A motor's speed controller rides in a housing on the end of each drone arm; design the housing's lower half. Datum: the rotor's axis and the arm tube's axis, x outward. The upper half, which shares the grip on the 30 mm tube from x = −82 to −41, has 3.4 mm screw holes at x = −75 and −52, y = ±20.8, and at 42.5, ±14. The controller is a round 62 mm board, with a 14 mm wide tongue out to x = 46 and its underside 8 mm below the datum, screwed at x = 0, y = ±14.2, and a heat block 9 mm deep under it must touch metal. On four arms a spray head hangs below from M3 screws at the same places. A lamp lens, 26.4 × 11.6 mm with a 29 × 15 mm flange, looks outward, centred 6 mm below the datum. The rotor's lift of 117 N puts 7.2 N m on the grip, about its middle. Spray gets in. 2,400 a year.

The controller's heat has to leave through the wall, so the part is aluminium: die-cast A380 with 2 mm walls and 2° draft, powder coated. The floor under the heat block is masked from the powder, so that the block touches bare metal. The board's level plus the 9 mm heat block put the inner floor at 17 mm and the underside at 19 mm below the datum.

Two bosses rise 9 mm from the floor to the board. Each has one M3 thread right through, 11 mm long, which takes the controller's screw from above and the spray head's from below.

The tail's parting face stands 0.15 mm back, so that its screws close on the tube and not on the flanges. The four tail holes are tapped through; the two in the nose are blind, 8 mm deep.

A 27 × 12 mm window opens at the parting edge, so the lens drops in and its flange is trapped when the halves close. Four 3 mm holes in the floor drain what gets inside.

The part in CadQuery (millimetres):

```python
"""Pod bottom, drawn upside down: z points down from the tube's axis."""

from math import radians, tan
import cadquery as cq

TUBE_D = 30
PITCH = {3: 0.5, 4: 0.7, 5: 0.8, 6: 1}
SHUT_OFF = 4  # the lean of a face where a tube's seat runs out, and the mould's halves shut on each other
POD_D = 76
POD_BOTTOM = 19
POD_WALL = 2
POD_DRAFT = 2
NOSE_X = 52
NOSE_W = 38
WINDOW = (27, 12)
TAIL_X, TAIL_W, TAIL_T, TUBE_END, THROAT_D = -82, 50, 5, -39, 22
CLAMP_X, CLAMP_GAP = -41, 0.15  # behind this the halves stand apart, and squeeze the tube
TAIL_SCREWS = [(x, y) for x in (-75, -52) for y in (20.8, -20.8)]
NOSE_SCREWS = [(42.5, y) for y in (14, -14)]
NOZZLE_SCREWS = [(0, y) for y in (14.2, -14.2)]
BOSS_D, ESC_H = 7, 11
DRAINS, DRAIN_D = [(x, y) for x in (22, -22) for y in (20, -20)], 3  # in the floor


def half_section(points):
    """The section of a round piece: (radius, height) about z."""
    return cq.Workplane("XZ").polyline(points).close()


def arm_section(points):
    """The section of a round piece that lies along the arm: (radius, distance) about x."""
    return cq.Workplane("XY").polyline([(x, r) for r, x in points]).close()


def tapped(d, depth):
    """A blind thread, with the drill's hole three pitches deeper and its point."""
    pitch = PITCH[d]
    r, end = (d - pitch) / 2, depth + 3 * pitch
    section = half_section([(0, 0), (d / 2, 0), (d / 2, depth), (r, depth), (r, end), (0, end + 0.6 * r)])
    return section.revolve(360, (0, 0, 0), (0, 1, 0))


def pod_body(height, nose, wall=0.0):
    """Drum and lamp nose; with a wall, the room inside them."""
    drum = (
        cq.Workplane("XY")
        .circle(POD_D / 2 - wall)
        .extrude(height - wall, taper=POD_DRAFT)
        .faces(">Z").edges().fillet(3.5 - wall)
    )
    outline = cq.Sketch().rect(NOSE_X - wall, NOSE_W - 2 * wall).vertices().fillet(4.5 - wall)
    body = (
        cq.Workplane("XY", origin=((NOSE_X - wall) / 2, 0, 0))
        .placeSketch(outline)
        .extrude(nose - wall, taper=POD_DRAFT)
        .faces(">Z").edges().fillet(0.8 if wall else 1.5)
    )
    return body.union(drum)


def pod_skin(height, nose):
    """A half from outside, solid: the body, and the tail that grips the tube."""
    r = TUBE_D / 2 + POD_WALL
    lean = TUBE_D * tan(radians(SHUT_OFF))
    shut_off = (
        cq.Workplane("XZ")
        .polyline([(TAIL_X + 1 - lean, -TUBE_D), (0, -TUBE_D), (0, TUBE_D), (TAIL_X + 1 + lean, TUBE_D)])
        .close()
        .extrude(POD_D, both=True)
    )
    barrel = (
        arm_section([(0, TAIL_X - 1), (r, TAIL_X - 1), (r, -20), (0, -20)])
        .revolve(180, (0, 0, 0), (1, 0, 0))
        .intersect(shut_off)
    )
    corners = [(TAIL_X, TAIL_W / 2), (TAIL_X, -TAIL_W / 2), (-20, -TAIL_W / 2 - 3), (-20, TAIL_W / 2 + 3)]
    flange = cq.Sketch().polygon(corners + corners[:1]).vertices("<X").fillet(3)
    return (
        cq.Workplane("XY")
        .placeSketch(flange)
        .extrude(TAIL_T, taper=POD_DRAFT)
        .union(barrel)
        .union(pod_body(height, nose))
    )


def pod_casting(height, nose, bosses):
    room = pod_body(height, nose, POD_WALL)
    for spot, foot, top in bosses:
        boss = (
            cq.Workplane("XY", origin=(*spot, foot))
            .circle(BOSS_D / 2)
            .extrude(top - foot, taper=-POD_DRAFT)
        )
        room = room.cut(boss)
    r, throat = TUBE_D / 2, THROAT_D / 2
    bore = arm_section(
        [(0, TAIL_X - 2), (r, TAIL_X - 2), (r, TUBE_END), (throat, TUBE_END + 1), (throat, -25), (0, -25)]
    ).revolve(360, (0, 0, 0), (1, 0, 0))
    gap = cq.Workplane("XY", origin=(CLAMP_X - POD_D / 2, 0, 0)).box(POD_D, POD_D, 2 * CLAMP_GAP)
    return pod_skin(height, nose).cut(room).cut(bore).cut(gap)


def pod_bottom_casting():
    bosses = [(spot, 0, POD_BOTTOM) for spot in NOSE_SCREWS] + [(spot, POD_BOTTOM - ESC_H, POD_BOTTOM) for spot in NOZZLE_SCREWS]
    w, h = WINDOW
    top = w / 2 - h * tan(radians(POD_DRAFT))
    window = (
        cq.Workplane("YZ", origin=(NOSE_X - 4, 0, 0))
        .polyline([(-w / 2, 0), (w / 2, 0), (top, h), (-top, h)])
        .close()
        .extrude(5)
    )
    return pod_casting(POD_BOTTOM, POD_BOTTOM - 1, bosses).cut(window)


NOSE_TAP = 8

bottom = (
    pod_bottom_casting()
    .copyWorkplane(cq.Workplane("XY", origin=(0, 0, POD_BOTTOM)))
    .pushPoints(TAIL_SCREWS + NOZZLE_SCREWS)
    .hole(3)
    .pushPoints(DRAINS)
    .hole(DRAIN_D)
)
for spot in NOSE_SCREWS:
    bottom = bottom.cut(tapped(3, NOSE_TAP).translate((*spot, 0)))

result = bottom
```
